This part carries the battery of an underwater vehicle and lets a technician draw it out through the bow. It slides in two rail slots, 2 mm high and 4 mm deep, between rail faces 83 mm apart; the slots lie 23.5 mm below the hull's axis. Everything must pass a round opening of 134 mm. Two battery modules, each 244 mm long, 71.6 mm wide and 46 mm high, are fixed from below at 28.7 mm either side of the middle, 90, 210, 338 and 458 mm from the aft end. A plug is fixed at ±18.5 mm, 9 mm from that end. Trim weights with two holes 30 mm apart hang underneath and move in steps of 30 mm. The load is about 3.5 kg, in dry air. 100 a year.

A hat section answers the slots and the round opening together: a deep channel for the modules, with brims that run in the rails. I laser-cut it from 1.52 mm 5052-H32, which folds without cracking at a 1.6 mm inside radius, and bend the brims first. The brims reach 90 mm across, leaving 0.5 mm at each side in the slots, and the sheet has about 0.5 mm of play in their height.

The channel is 76 mm wide outside and 73 mm inside, just over the modules. Its underside lies 52.5 mm below the axis, so its corners reach a radius of 65 mm and pass the 67 mm opening. The upright sides stiffen the 520 mm length under 3.5 kg.

Sixteen holes along the middle, 30 mm apart, take pressed-in studs for the weights. At the front the floor runs on as a tongue, 30 mm wide and 28 mm long, with a 20 mm hole, so a finger can pull the pack out.

CAD program (FreeCAD, mm):

```python
"""Battery tray."""

import math
import FreeCAD as App
import Part
from FreeCAD import Vector

CLEARANCE = {2.5: 2.9, 3: 3.4, 4: 4.5, 5: 5.5, 6: 6.6}
TAIL_SPIGOT = 60.5
FRAME_THICK = 4.76
FRONT_FRAME_THICK = 9.525
RAIL_LENGTH = 793
RAIL_Y = TAIL_SPIGOT + FRAME_THICK
RAIL_SLOT_Z = -23.5
BOW_OF_CHASSIS = RAIL_Y + RAIL_LENGTH + FRONT_FRAME_THICK
SHEET, SHEET_BEND = 1.52, 1.6
TRAY_LENGTH, TRAY_HALF, TRAY_BOTTOM, TRAY_REACH = 520, 38, -52.5, 45
TRAY_TONGUE, TONGUE_HOLE = (30, 28), 20  # a finger draws the pack out by it
TRAY_Y = BOW_OF_CHASSIS - TRAY_LENGTH
STUD = (4, 10)
STUD_Y = 392
STUD_PITCH = 30
STUDS = 16
CELL_LENGTH = 65.2
CELL_PITCH = 20
CELL_COLUMNS = 12
HOLDER_THICK = 9
HOLDER_RIM = (2, 3)
HOLDER_SCREW_Y = 60
MODULE_LENGTH = CELL_COLUMNS * CELL_PITCH + 2 * HOLDER_RIM[0]
MODULE_Y = (BOW_OF_CHASSIS - 1.5 * MODULE_LENGTH - 4, BOW_OF_CHASSIS - MODULE_LENGTH / 2)
HOLDER_LIP = (0.6, 11)
MODULE_HALF = CELL_LENGTH / 2 + HOLDER_LIP[0]
DRAWER_SCREW_X = 18.5
DRAWER_LENGTHS = (16, 22)


def corners(width, length):
    return [(x * width / 2, y * length / 2) for x in (-1, 1) for y in (-1, 1)]


def folded_section(points):
    """The section of a bent sheet on the XZ plane, from its square corners (x, z, radius)."""
    places = [Vector(x, 0, z) for x, z, _ in points]
    bends = []
    for i, (_, _, radius) in enumerate(points):
        corner = places[i]
        back = (places[i - 1] - corner).normalize() * radius
        ahead = (places[(i + 1) % len(places)] - corner).normalize() * radius
        middle = corner + (back + ahead) * (1 - math.sqrt(0.5))
        bends.append((corner + back, middle, corner + ahead))
    edges = []
    for i, (start, middle, end) in enumerate(bends):
        edges.append(Part.LineSegment(bends[i - 1][2], start).toShape())
        if points[i][2]:
            edges.append(Part.Arc(start, middle, end).toShape())
    return Part.Face(Part.Wire(edges))


HOLDER_X = MODULE_HALF - HOLDER_THICK / 2
TRAY_SCREWS = [(x, y + along) for y in MODULE_Y for x, along in corners(2 * HOLDER_X, 2 * HOLDER_SCREW_Y)]
PLUG_Y = TRAY_Y + 1 + DRAWER_LENGTHS[0] / 2
PLUG_SCREWS = [(way * DRAWER_SCREW_X, PLUG_Y) for way in (-1, 1)]
TRIM_STUDS = [(0, STUD_Y + k * STUD_PITCH) for k in range(STUDS)]
TRAY_HOLES = ((CLEARANCE[3], TRAY_SCREWS + PLUG_SCREWS), (STUD[0], TRIM_STUDS))


def tongue_outline(z=0):
    width, length = TRAY_TONGUE
    half = width / 2
    round_y = TRAY_LENGTH + length - half
    left, right = Vector(-half, round_y, z), Vector(half, round_y, z)
    sides = Part.makePolygon([left, Vector(-half, TRAY_LENGTH, z), Vector(half, TRAY_LENGTH, z), right])
    tip = Part.Arc(right, Vector(0, TRAY_LENGTH + length, z), left).toShape()
    outline = Part.Face(Part.Wire(sides.Edges + [tip]))
    hole = Part.Circle(Vector(0, round_y, z), Vector(0, 0, 1), TONGUE_HOLE / 2).toShape()
    return outline.cut(Part.Face(Part.Wire([hole]))).Faces[0]


inside, outside = TRAY_HALF - SHEET, TRAY_HALF
top, under = RAIL_SLOT_Z + SHEET / 2, RAIL_SLOT_Z - SHEET / 2
floor = TRAY_BOTTOM + SHEET
outer_bend = SHEET_BEND + SHEET
hat = [
    (-TRAY_REACH, top, 0),
    (-inside, top, outer_bend),
    (-inside, floor, SHEET_BEND),
    (inside, floor, SHEET_BEND),
    (inside, top, outer_bend),
    (TRAY_REACH, top, 0),
    (TRAY_REACH, under, 0),
    (outside, under, SHEET_BEND),
    (outside, TRAY_BOTTOM, outer_bend),
    (-outside, TRAY_BOTTOM, outer_bend),
    (-outside, under, SHEET_BEND),
    (-TRAY_REACH, under, 0),
]
tray = folded_section(hat).extrude(Vector(0, TRAY_LENGTH, 0))
tray = tray.fuse(tongue_outline(TRAY_BOTTOM).extrude(Vector(0, 0, SHEET)))
holes = [
    Part.makeCylinder(d / 2, SHEET + 2, Vector(x, y - TRAY_Y, TRAY_BOTTOM - 1))
    for d, points in TRAY_HOLES
    for x, y in points
]
result = tray.cut(holes)
Part.show(result)
```
